A 120 mm cooling fan draws air through the open nose of a vacuum pump's cowl, and this guard keeps fingers off its blades. Nothing wider than 7 mm may pass, yet most of the area must stay open to the fan's air.

The guard mounts on a flat plate in front of the fan, which is the datum. Four M4 × 60 screws on a 105 mm square run through guard, plate (2 mm) and fan (25 mm), and need about 10 mm left for their threads. The cowl's round intake is 146 mm across, and its inner face lies 28 mm ahead of the datum; inside, the cowl widens from 157 mm there to 168 at the datum. The 7 mm limit also holds for the way round the guard's edge. Screw heads are 4 mm high and must stay behind the intake's face. It runs in room air up to 40 °C, 4,000 pieces a year.

The guard belongs close behind the intake, not on the fan, so that fingers stop well short of the blades. Four legs, 18.5 mm long, carry the grille forward. The screws run through them and still have 10.5 mm for their threads, and their heads end 1.5 mm behind the intake's face.

At 154 mm the outer ring is wider than the 146 mm opening and lies 6.5 mm behind it, so the way round its edge keeps the limit too.

Eight rings at a 7.5 mm pitch, each 2.2 mm wide at the back, leave gaps of 5.3 to 5.9 mm. That is inside the limit and keeps most of the area open. Four bars across the middle tie the rings together, and a solid disc covers the centre, where the fan's hub moves no air.

Rings, bars and legs come out of a simple two-part mould that parts on the rings' back; every section tapers away from that plane. Glass-filled nylon keeps such thin rings stiff and the legs firm under the screws.

The part in CadQuery (millimetres):

```python
"""Fan guard. Rings and spokes on four legs; it parts on the rings' back.

There z is 0, 18.5 ahead of the plate that the legs stand on; z runs forward, to the intake.
FAN_Z and GUARD_Z are the backs of fan and rings, measured along the pump's shaft.
"""

import cadquery as cq

FAN_T = 25
FAN_Z = 152
FAN_SCREWS = [(x, y) for x in (-52.5, 52.5) for y in (-52.5, 52.5)]
GUARD_Z, GUARD_T, GUARD_R, GUARD_PITCH = 197.5, 3, 77, 7.5
SHROUD_T = 2


def turned(*profile):
    """A solid of revolution about z from (radius, z) corners."""
    return cq.Workplane("XZ").polyline(profile).close().revolve(360, (0, 0, 0), (0, 1, 0))


leg = GUARD_Z - FAN_Z - FAN_T - SHROUD_T
spoke = cq.Workplane("XY").slot2D(2 * GUARD_R - 1, 2.6).extrude(GUARD_T + 0.5, taper=3)
rings = [turned((r - 2.2, 0), (r, 0), (r - 0.3, GUARD_T), (r - 1.9, GUARD_T)) for r in [GUARD_R - k * GUARD_PITCH for k in range(8)]]

guard = turned((0, 0), (18, 0), (17.6, GUARD_T + 1), (0, GUARD_T + 1))
for a in (0, 45, 90, 135):
    guard = guard.union(spoke.rotate((0, 0, 0), (0, 0, 1), a))
for ring in rings:
    guard = guard.union(ring)

post = turned((0, -leg), (4, -leg), (4.5, 0), (4.3, GUARD_T + 1), (0, GUARD_T + 1))
bore = turned((0, -leg), (2.45, -leg), (2.2, GUARD_T + 1), (0, GUARD_T + 1))
for x, y in FAN_SCREWS:
    guard = guard.union(post.translate((x, y, 0))).cut(bore.translate((x, y, 0)))

result = guard
```
